Water must not get in between a servo motor's rear bracket and the plastic cover over its encoder. The bracket's face is flat, but has four 6 mm counterbores at (±15.5, ±26) from the motor's axis, in which the heads of M3 tie screws lie flush. The cover's rim has a step that leaves 1.2 mm of height above that face, in a band 3.25 mm wide round the opening and free toward the inside; solid feet fix this height. From the motor's axis, the opening is a 46 mm circle, indented by arcs of 5.9 mm radius round four M3 screws at (±17.5, ±17.5), with a small square pocket at the top for the stop sleeve on a lead, 8.8 mm wide about x = 7.5 and reaching out to y = 22.8. The screw holes themselves aren't sealed. The motor is washed down, may see oil mist, and gets warm. 60,000 a year.

The seal runs inside the four screws, so their holes can stay open to the water. NBR stands the oil mist and the warmth, and a flat band can be cut from sheet with a steel-rule die, with no mould to pay for.

The sheet is 1.5 mm thick. Pressed to 1.2 mm it is squeezed by 20%, enough to follow the bracket's machined face and the moulded step. Rubber gives way sideways rather than shrinking, and here it can bulge toward the open inside.

The band is 3.1 mm wide and drops into the 3.25 mm step with 0.15 mm to spare. It keeps that width round the screws, where its edge stays at least 2.5 mm from their centres, and round the lead's pocket, so there is no narrow place to tear when the gasket is laid in. The seal does have one: by the pocket's outer corner the band lies up to 1.1 mm over the counterbore at (15.5, 26), and only 2.0 mm of it press on the bracket's face. They are squeezed like the rest, but the counterbore's edge must be free of burrs there, and the screw's head mustn't stand proud. The bulge round that pocket also shows the fitter which way round it goes.

CAD program (FreeCAD, mm):

```python
"""Cover gasket. A band that runs inside the cover's four screws."""

import math

import FreeCAD as App
import Part
from FreeCAD import Vector

GASKET_T = 1.5
GASKET_WIDE = 3.1
COVER_SCREWS = [(x, y) for x in (-17.5, 17.5) for y in (-17.5, 17.5)]
COVER_WALL = 1.8
CUP_D = 49.6
CUP_IN_R, BUMP_R = CUP_D / 2 - COVER_WALL, 5.9
OUTLET_X = 7.5
STOP_SEAT_Y = 22.8
STOP_D = 8.4
STOP_LONG = 2.5
STOP_PLAY = 0.2


def polar(radius, angle):
    return Vector(radius * math.cos(angle), radius * math.sin(angle), 0)


def lobed(radius, lobe, corner):
    """A circle that passes inside the cover's four screws."""
    edges = []
    # counterclockwise, so that each edge starts where the last one ends
    for x, y in sorted(COVER_SCREWS, key=lambda place: math.atan2(place[1], place[0])):
        screw = Vector(x, y, 0)
        reach = screw.Length
        toward = math.atan2(y, x)
        # angle at the origin between the screw and the centre of a corner's rounding
        inner = radius - corner
        swing = math.acos((inner**2 + reach**2 - (lobe + corner)**2) / (2 * inner * reach))

        roundings = []
        for angle in (toward - swing, toward + swing):
            centre = polar(inner, angle)
            outward = polar(1, angle)
            to_screw = (screw - centre).normalize()
            middle = centre + (outward + to_screw).normalize() * corner
            roundings.append((polar(radius, angle), middle, centre + to_screw * corner))
        (rim_1, middle_1, lobe_1), (rim_2, middle_2, lobe_2) = roundings

        edges.append(Part.Arc(rim_1, middle_1, lobe_1).toShape())
        edges.append(Part.Arc(lobe_1, polar(reach - lobe, toward), lobe_2).toShape())
        edges.append(Part.Arc(lobe_2, middle_2, rim_2).toShape())
        # the rim, on to the next screw
        edges.append(Part.Arc(rim_2,
                              polar(radius, toward + math.pi / 4),
                              polar(radius, toward + math.pi / 2 - swing)).toShape())
    return Part.Face(Part.Wire(edges))


def cup_room(outset=0):
    """The inside of the encoder cover at its rim."""
    return lobed(CUP_IN_R + outset, BUMP_R - outset, 1.2 + outset)


def gasket_outline(outset):
    """It follows the cover's inside, and swerves round the pocket for the lead's stop."""
    room = cup_room(outset).extrude(Vector(0, 0, GASKET_T))
    wide = STOP_D + 2 * (STOP_PLAY + outset)
    long = 2 * (STOP_LONG + outset)
    pocket = Part.makeBox(wide, long, GASKET_T,
                          Vector(OUTLET_X - wide / 2, STOP_SEAT_Y - STOP_LONG - long / 2, 0))
    upright = [e for e in pocket.Edges if abs(e.Vertexes[0].Z - e.Vertexes[1].Z) > GASKET_T / 2]
    pocket = pocket.makeFillet(0.4 + outset, upright)
    return room.fuse(pocket).removeSplitter()


gasket = gasket_outline(GASKET_WIDE).cut(gasket_outline(0)).removeSplitter()

result = gasket
Part.show(result)
```
